Design the outer skin of a right prosthetic hand. It should look like a hand, keep out water and dirt, and cover the forearm for at least 170 mm below the wrist.

Zero is the forearm's axis at the wrist's top face. Positions are (towards the little finger, towards the palm, up), in mm, with the hand part open. The digits end at:
- index (−15, 22, 125)
- middle (1, 22, 125)
- ring (18, 16, 123)
- little (33, 9, 115)
- thumb (−6, 66, 102)

From there the fingers close 17° and open 24°; the thumb moves about as far the other way. The wrist is 47 mm across, and the forearm widens to about 100 mm. The motor is small, so the skin must bend easily. It may weigh 110 g. Wearers wash it daily, and workshops replace it by hand. 1,000 a year.

Every grip has to bend this skin, so it is soft silicone with a wall of only 1 mm. I estimate 96 g. Silicone also stands daily washing.

The shape is made for the part-open hand, so the skin stretches a little both ways instead of a lot one way. Its five digits follow the given tips. It is about 68 by 66 mm at the wrist and 96 mm wide at the cuff, which lies 197 mm below zero. The cuff has to keep out water and dirt, so it is narrower than the forearm: its 94 mm opening stretches by 6% on a 100 mm forearm and grips. A cuff 104 mm wide would be 102 mm inside and stand about 1 mm off all round.

It is pressed over a fixed core and peeled off inside out, which a thin, stretchy wall allows. Two halves form forearm, palm and thumb from the sides. A cap closes over the fingers' backs and a comb under them, because two halves alone could not draw out from between the fingers.

Nails stand out 0.3 mm, and three creases 0.2 mm deep cross the back of each finger joint. The creases take a fifth of the wall, but each finger is stiff from its knuckle to its tip, so the skin hardly bends there.

The part in build123d (millimetres):

```python
"""Glove."""

import math
from build123d import *

def polar(radius, angle, centre=(0, 0)):
    return (centre[0] + radius * math.cos(math.radians(angle)), centre[1] + radius * math.sin(math.radians(angle)))


GLOVE_WALL = 1
GLOVE_CUFF, GLOVE_STEP = -197, 45
# The first two rows give the cuff a 94 mm opening, which grips the 100 mm forearm
GLOVE_ROWS = [(GLOVE_CUFF - GLOVE_STEP, -3, -5, 50, 49, 2), (GLOVE_CUFF, -2, -5, 48, 48, 2), (GLOVE_CUFF + GLOVE_STEP, -1, -5, 46, 47, 2), (GLOVE_CUFF + 2 * GLOVE_STEP, 0, -5, 41, 42, 2),
              (-52, 0, -5, 37, 35, 2), (-9, 1, -5, 33, 31, 2), (14, 4, 0, 36, 40, 2.4), (50, 8, -11, 40, 24, 2.6), (63, 7, -11, 39, 23, 2.5)]
GLOVE_THUMB_ROW = 6
GLOVE_KNUCKLES = [(-28, -34, 5, 80), (-7, -34, 0, 82), (10, -33, -5, 82), (26, -30, -8, 79), (43, -27, -11, 75)]
GLOVE_FINGERS = [[(-17, -10, 97, 9.5, 13.5), (-16.5, -3, 107, 9, 11.5), (-16, 4, 118, 8.5, 10), (-15.5, 14, 125, 8, 8.5), (-15.5, 25, 127, 7.5, 7.5)],
                 [(1.5, -18, 95, 7.5, 11.5), (1.5, -8, 107, 7.5, 10), (1.5, 2, 117, 7.5, 9), (1.5, 14, 124, 7.5, 7.5), (1.5, 26, 126, 7.5, 6.5)],
                 [(18.5, -18, 91, 7, 10), (18.5, -11, 104, 7, 9), (18.5, -2, 114, 7, 8), (18.5, 8, 121, 7, 7.5), (18.5, 19, 124, 7, 6.5)],
                 [(34.5, -18, 87, 7.5, 9.5), (34.5, -14, 97, 7.5, 9), (34.5, -8, 105, 7, 8), (34.5, 1, 111, 7, 7.5), (34.5, 12, 115, 7, 6.5)]]
GLOVE_THUMB = [(-11, 43, 57, 14, 13), (-10, 49, 67, 11.5, 11), (-9, 54, 77, 11, 11), (-9, 60, 90, 10.5, 10), (-8, 69, 105, 9.5, 7.5)]
NAIL_L, NAIL_W, NAIL_BACK, NAIL_HIGH = 11, 1.15, 6, 0.3  # length, width in half widths of the digit, middle from its tip, and how far it stands out
CREASE_L, CREASE_W, CREASE_DEEP, CREASE_PITCH = 8, 0.8, 0.2, 2.2  # three across the back of each finger joint
CREASE_STATIONS = (1, 2)
GLOVE_DRAW = 30  # its own Y rises so much from the hand's: that way its mould draws out from under the fingers, over the thumb's tip


def glove_cage():
    points, quads = [], []

    def ring(places):
        points.extend(places)
        return list(range(len(points) - len(places), len(points)))

    def band(a, b, skip=()):
        quads.extend((a[k - 1], a[k], b[k], b[k - 1]) for k in range(len(a)) if k not in skip)

    def close(loop):
        quads.extend((loop[k], loop[k + 1], loop[-k - 2], loop[-k - 1]) for k in range(len(loop) // 2 - 1))

    def digit(loop, stations, start):
        n = len(loop)
        spine, grown = [sum((points[k] for k in loop), Vector()) / n, *(Vector(s[:3]) for s in stations)], 3 / (2 + math.cos(2 * math.pi / n))
        for k, (*_, wide, deep) in enumerate(stations, 1):
            way = (spine[min(k + 1, len(stations))] - spine[k - 1]).normalized()
            section = Plane(spine[k], x_dir=Vector(1, 0, 0) - way * way.X, z_dir=way)
            ahead = ring([section.from_local_coords((wide * u, deep * v)) for u, v in (polar(grown, start + 360 * i / n) for i in range(n))])
            band(loop, ahead)
            loop = ahead
        close(loop)

    full = lambda v, n: math.copysign(abs(v) ** (2 / n), v) * 3 / (2 + math.cos(math.pi / 5))
    spokes = [polar(1, 198 + 36 * k) for k in range(10)]
    rings = [ring([Vector(x + a * full(u, n), y + b * full(v, n), z) for u, v in spokes]) for z, x, y, a, b, n in GLOVE_ROWS]
    rings.append(ring([Vector(x, back, z) for x, back, _, z in GLOVE_KNUCKLES] + [Vector(x, palm, z) for x, _, palm, z in GLOVE_KNUCKLES[::-1]]))
    close(rings[0][::-1])
    for k, (a, b) in enumerate(zip(rings, rings[1:])):
        band(a, b, (8, 9) if k == GLOVE_THUMB_ROW else ())
    low, high, top = rings[GLOVE_THUMB_ROW], rings[GLOVE_THUMB_ROW + 1], rings[-1]
    digit([*low[7:], *high[:6:-1]], GLOVE_THUMB, 30)
    for k, stations in enumerate(GLOVE_FINGERS):
        digit([top[k], top[k + 1], top[8 - k], top[9 - k]], stations, 225)
    return points, quads


def smoothed(points, quads):
    """The patches' control nets."""
    corners = [q[k:] + q[:k] for q in quads for k in range(4)]
    fans = [[c for c in corners if c[0] == v] for v in range(len(points))]
    inner = {c[:2]: (points[c[0]] * len(fans[c[0]]) + (points[c[1]] + points[c[3]]) * 2 + points[c[2]]) / (len(fans[c[0]]) + 5) for c in corners}
    edge = {(c[0], c[3]): (inner[c[:2]] + inner[c[0], c[3]]) / 2 for c in corners}
    on = [sum((inner[c[:2]] for c in fan), Vector()) / len(fan) for fan in fans]
    return [[[on[a], edge[a, d], edge[d, a], on[d]], [edge[a, b], inner[a, b], inner[d, a], edge[d, c]],
             [edge[b, a], inner[b, c], inner[c, d], edge[c, d]], [on[b], edge[b, c], edge[c, b], on[c]]] for a, b, c, d in quads]


def set_in(nets, inset):
    """The nets of a surface that lies so far inside."""
    normals = {}
    for net in nets:
        face = Face.make_bezier_surface(net)
        for i, row in enumerate(net):
            for j, p in enumerate(row):
                normals[tuple(p)] = normals.get(tuple(p), Vector()) + face.normal_at(i / 3, j / 3)
    through = lambda a, b, c, d: (a, (b * 18 - a * 5 - c * 9 + d * 2) / 6, (c * 18 - d * 5 - b * 9 + a * 2) / 6, d)  # a cubic's poles from four points on it
    moves = [zip(*(through(*column) for column in zip(*(through(*(normals[tuple(p)].normalized() * inset for p in row)) for row in net)))) for net in nets]
    return [[[p - m for p, m in zip(*rows)] for rows in zip(net, move)] for net, move in zip(nets, moves)]


def glove_skin(inset=0):
    """The faces of the glove's outside, or of its inside, and their rim at the cuff."""
    nets = set_in([net for net in smoothed(*glove_cage()) if net[1][1].Z > GLOVE_CUFF], inset)
    nets = [[[Vector(p.X, p.Y, p.Z if p.Z > GLOVE_CUFF + GLOVE_WALL else GLOVE_CUFF) for p in row] for row in net] for net in nets]
    faces = [Face.make_bezier_surface(net) for net in nets]
    return faces, Wire([e for f in faces for e in f.edges() if (e @ 0.5).Z < GLOVE_CUFF + 0.01])


def glove_solid(inset=0):
    faces, rim = glove_skin(inset)
    return Solid(Shell([*faces, Face(rim)]))


def digit_back(stations, k, side=1):
    """A plane through a digit's middle at that station, with Y toward its tip and Z out of its back."""
    way = (Vector(stations[min(k + 1, len(stations) - 1)][:3]) - Vector(stations[k - 1][:3])).normalized()
    wide = (Vector(1, 0, 0) - way * way.X) * side
    return Plane(stations[k][:3], x_dir=wide, z_dir=wide.cross(way))


def glove_outside():
    """The hand's form, with its nails and the creases of its finger joints."""
    with BuildPart() as nails:
        for stations, side in (*((finger, 1) for finger in GLOVE_FINGERS), (GLOVE_THUMB, -1)):
            *_, wide, deep = stations[-1]
            with BuildSketch(digit_back(stations, len(stations) - 1, side)):
                with Locations((0, -NAIL_BACK)):
                    RectangleRounded(NAIL_W * wide, NAIL_L, wide / 2)
            extrude(amount=1.5 * deep)
        add(glove_solid(-NAIL_HIGH), mode=Mode.INTERSECT)
    with BuildPart() as creases:
        for finger in GLOVE_FINGERS:
            for k in CREASE_STATIONS:
                with BuildSketch(digit_back(finger, k)):
                    with GridLocations(0, CREASE_PITCH, 1, 3):
                        SlotOverall(CREASE_L, CREASE_W)
                extrude(amount=1.5 * finger[k][-1])
        add(glove_solid(CREASE_DEEP), mode=Mode.SUBTRACT)
    with BuildPart() as hand:
        add([glove_solid(), nails.part])
        add(creases.part, mode=Mode.SUBTRACT)
    return hand.solid()


with BuildPart() as glove:
    add(glove_outside().rotate(Axis.X, -GLOVE_DRAW))
    add(glove_solid(GLOVE_WALL).rotate(Axis.X, -GLOVE_DRAW), mode=Mode.SUBTRACT)

result = glove.part
```
